The front of a round laboratory unit needs a coloured panel that carries the markings for two rotary controls and two lamps.
- It lies on a painted cylindrical wall of radius 100 mm. The wall is free from 18 mm above the bench, where its bottom radius ends, to 71.5 mm, where another housing part overlaps.
- Controls: M8 bushes at 29.5° left and right of the middle, height 46.5; their nuts, 10 mm across flats, clamp on the panel.
- Lamps: M8 barrels in the middle, heights 57 and 34.5, with 9.5 mm bezels.
- The wall has 8.3 mm holes for all four, and a 3.2 mm hole 10.5 mm above each control that should not be seen.
- Wiped with 70% ethanol.
- Quantity: 6,000 a year.

A film that bends round the wall is simpler than printing on a curved, painted part. I take self-adhesive polyester, 0.25 mm thick, printed flat and cut on a steel-rule die. Whether print and adhesive stand the ethanol must be tested.

The film is 51 mm high and runs from 19.5 to 70.5 mm, which keeps it 1.5 mm above the wall's bottom radius and 1 mm below the overlapping part. It spans 118°, or 206 mm along the wall, so it reaches well past both controls. The corners have a 2.5 mm radius, because sharp ones lift when wiped.

The four holes are 8.3 mm, like those in the wall. The lamp bezels cover their edges by 0.6 mm and the nuts by 0.85 mm. There is no hole for the locating tabs, so the film hides them.

The part in OpenSCAD (millimetres):

```openscad
// Overlay.

$fn = 96;

PAN_R = 100;
OVERLAY_T = 0.25;
OVERLAY_Z = 19.5;
OVERLAY_H = 51;
OVERLAY_ARC = 118;
OVERLAY_CORNER = 2.5;
KNOB_A = 29.5;
KNOB_Z = 46.5;
LAMP_Z = [57, 34.5];
PANEL_HOLE = 8.3;
eps = 0.1;

OVERLAY_HOLES = [[0, LAMP_Z[0]], [0, LAMP_Z[1]], [-KNOB_A, KNOB_Z], [KNOB_A, KNOB_Z]];

// A place on the round wall: its z points outward, its y up.
module on_wall(angle, z, r) {
    rotate([0, 0, angle])
        translate([0, -r, z])
            rotate([90, 0, 0])
                children();
}

// What a rounded corner leaves of its square; the sharp corner is at the origin.
module corner_cut(r) {
    linear_extrude(height = 4, center = true)
        difference() {
            translate([-r, -r]) square(r + eps);
            translate([-r, -r]) circle(r);
        }
}

difference() {
    rotate([0, 0, -90 - OVERLAY_ARC / 2])
        rotate_extrude(angle = OVERLAY_ARC, $fn = 720)
            translate([PAN_R, OVERLAY_Z])
                square([OVERLAY_T, OVERLAY_H]);

    for (side = [0, 1], end = [0, 1])
        mirror([side, 0, 0])
            on_wall(OVERLAY_ARC / 2, OVERLAY_Z + OVERLAY_H / 2, PAN_R)
                mirror([0, end, 0])
                    translate([0, OVERLAY_H / 2, 0])
                        corner_cut(OVERLAY_CORNER);

    for (h = OVERLAY_HOLES)
        on_wall(h[0], h[1], PAN_R)
            cylinder(h = 4, d = PANEL_HOLE, center = true);
}
```
